Two halves of a small pneumatic cylinder meet face to face with a gap of 0.1 mm, and this seal must keep up to 6.5 bar of air and greasy oil mist in, at up to 90 °C, for 1,500 cylinders a year. It lies in a groove 0.95 mm deep and 1.6 mm wide, whose outer wall runs 1.4 mm outside an oval bore of 44.5 x 29 mm, and it must also seal separately round two 2 mm air passages, 19.5 mm along the oval from its middle and 12.3 mm to either side, where the groove widens to 4.6 mm circles. The bore is in the plain half; the grooved half's opening is 1 mm smaller all round, which leaves the groove an inner wall 0.8 mm thick.

Bore and passages carry different pressures, so each needs its own closed line of rubber. A cord ring cannot branch. I mould one ring with an eye at each passage, and the assembler has a single piece to lay in.

The section is 1.1 mm wide and 1.3 mm high. Groove and gap leave 1.05 mm of height, so it is squeezed by about a fifth, and the 1.6 mm width gives the rubber somewhere to go. It lies 0.05 mm off the outer wall, which backs it when pressure pushes outward.

The eyes are 4.3 mm outside with a 2.3 mm hole, so rubber never hangs over the 2 mm passage. NBR suits oil, grease and 90 °C. The edges are rounded by 0.4 mm, and the mould parts at mid-height, so the flash stays off both sealing faces.

The part in build123d (millimetres):

```python
"""Gasket. Round-edged ring about the bore, with an eye for each of the two air passages."""

import math
from build123d import *

GASKET_W, GASKET_H, GASKET_R, GASKET_PLAY = 1.1, 1.3, 0.4, 0.05  # play to the groove's outer wall
GLAND_OUT = 1.4
EYE_D, EYE_BORE, EYE_BLEND = 4.3, 2.3, 0.6
BORE_L = 44.5
BORE_W = 29
WAY_X = 19.5
WAY_Y = 12.3
WAYS = [(WAY_X, -WAY_Y), (WAY_X, WAY_Y)]


def oval(inset=0.0):
    """The cylinder's section, smaller all round by inset."""
    with BuildSketch() as section:
        SlotOverall(BORE_L - 2 * inset, BORE_W - 2 * inset)
    return section.sketch


def ring_with_eyes(outset, width, eye_d):
    """The plan of the gasket, or of its groove: a band whose outer edge lies outset round the bore, and a disc on each passage."""
    with BuildSketch() as plan:
        add(oval(-outset))
        add(oval(width - outset), mode=Mode.SUBTRACT)
        with Locations(*WAYS):
            Circle(eye_d / 2)
        fillet([corner for corner in plan.face().outer_wire().vertices() if any(abs(math.dist((corner.X, corner.Y), eye) - eye_d / 2) < 1e-3 for eye in WAYS)], EYE_BLEND)
    return plan.sketch


with BuildPart() as gasket:
    with BuildSketch():
        add(ring_with_eyes(GLAND_OUT - GASKET_PLAY, GASKET_W, EYE_D))
        with Locations(*WAYS):
            Circle(EYE_BORE / 2, mode=Mode.SUBTRACT)
    extrude(amount=GASKET_H / 2, both=True)
    fillet(gasket.faces().filter_by(Plane.XY).edges(), GASKET_R)

result = gasket.part
```
